Design the holder for one end of a rover's battery pack; the same piece, turned round, holds the other end, so 10 are needed a year. The pack is 205 × 43 × 21 mm, weighs 310 g and lies along an upright sheet wall on a 3 mm foam pad, which should be squeezed to 2 mm. The wall has two M3 threads for each holder, 56 mm apart across the pack and 88 mm from the pack's middle, so the pack ends 14.5 mm beyond them.

Three leads, about 10 mm wide side by side, leave one end of the pack roughly 9 mm above the wall. There is 28 mm between the wall and the cover, and 68 mm across the wall. The rover can end up on its back and takes jolts of 10 g, which is about 30 N: 15 N for each holder sideways or outward, but all of it on one holder endways.

The holder is a cap over the pack's end, open toward the wall and toward the pack's middle. It stops the pack sideways, endways and outward, and the wall and pad do the rest. Powder-printed PA12 gives this shape without a mould, won't cut the pack's sleeve, and the open sides let the loose powder out.

Inside it is 43.6 mm wide, 0.3 mm of play a side, and 23 mm high: 21 for the pack and 2 for the squeezed pad. With 2 mm walls it stands 25 mm off the sheet, 3 mm clear of the cover.

A 3 mm flange, 66 mm wide, carries the two 3.4 mm screw holes. They lie 4.2 mm outside the side walls, so an M3 button head fits beside them. A notch 14 mm wide and 19 mm high in the end wall passes the leads. Both holders have it, which keeps them one part. Endways one holder takes the whole 30 N. That is 15 N on each half of the end wall; even at the notch's edge, 14.8 mm from the side wall, it bends the 23 × 2 mm section to only 14 MPa. Outward the squeezed pad pushes too: 190 × 34 mm of soft foam at about 5 kPa give 32 N, so a holder bears 15 + 16 = 31 N. Even if all of that sat in the middle of the roof, 43.6 mm wide and 28 mm long, it would make 18 MPa. PA12 breaks at about 45 MPa, so both hold. The pad must be a soft foam, though, as a firm sealing foam can push several times as hard.

The model, in CadQuery:

```python
"""Battery cradle. Covers one end of the pack; the origin lies on the sheet wall between its screws"""

import cadquery as cq

CLEAR = {3: 3.4, 4: 4.5, 5: 5.5, 6: 6.6}  # clearance holes, ISO 273 medium
UP = (True, True, False)
BATTERY = (205, 43, 21)
PAD, PAD_SQUEEZE = (190, 34, 3), 1
CRADLE_L, CRADLE_WALL, CRADLE_PLAY, CRADLE_FLANGE, CRADLE_NOTCH = 30, 2, 0.3, 3, 14
CRADLE_SCREW_X, CRADLE_SCREW_PITCH, CRADLE_W = 88, 56, 66

length, width, height = BATTERY
room_w, room_h, end = width + 2 * CRADLE_PLAY, height + PAD[2] - PAD_SQUEEZE, length / 2 + CRADLE_PLAY - CRADLE_SCREW_X

cradle = (
    cq.Workplane("XY")
    .box(CRADLE_L, room_w + 2 * CRADLE_WALL, room_h + CRADLE_WALL, centered=UP)
    .edges("|X and >Z")
    .fillet(CRADLE_WALL)
    .translate((end + CRADLE_WALL - CRADLE_L / 2, 0, 0))
)
flange = (
    cq.Workplane("XY")
    .rect(CRADLE_L - 10, CRADLE_W)
    .extrude(CRADLE_FLANGE)
    .edges("|Z")
    .fillet(4)
)
room = (
    cq.Workplane("XY")
    .box(CRADLE_L, room_w, room_h, centered=UP)
    .translate((end - CRADLE_L / 2, 0, 0))
)
notch = (  # for the leads
    cq.Workplane("XY")
    .box(2 * CRADLE_WALL, CRADLE_NOTCH, room_h - 4, centered=UP)
    .translate((end, 0, 0))
)
screws = (
    cq.Workplane("XY")
    .rarray(1, CRADLE_SCREW_PITCH, 1, 2)
    .circle(CLEAR[3] / 2)
    .extrude(CRADLE_FLANGE)
)

result = cradle.union(flange).cut(room).cut(notch).cut(screws)
```
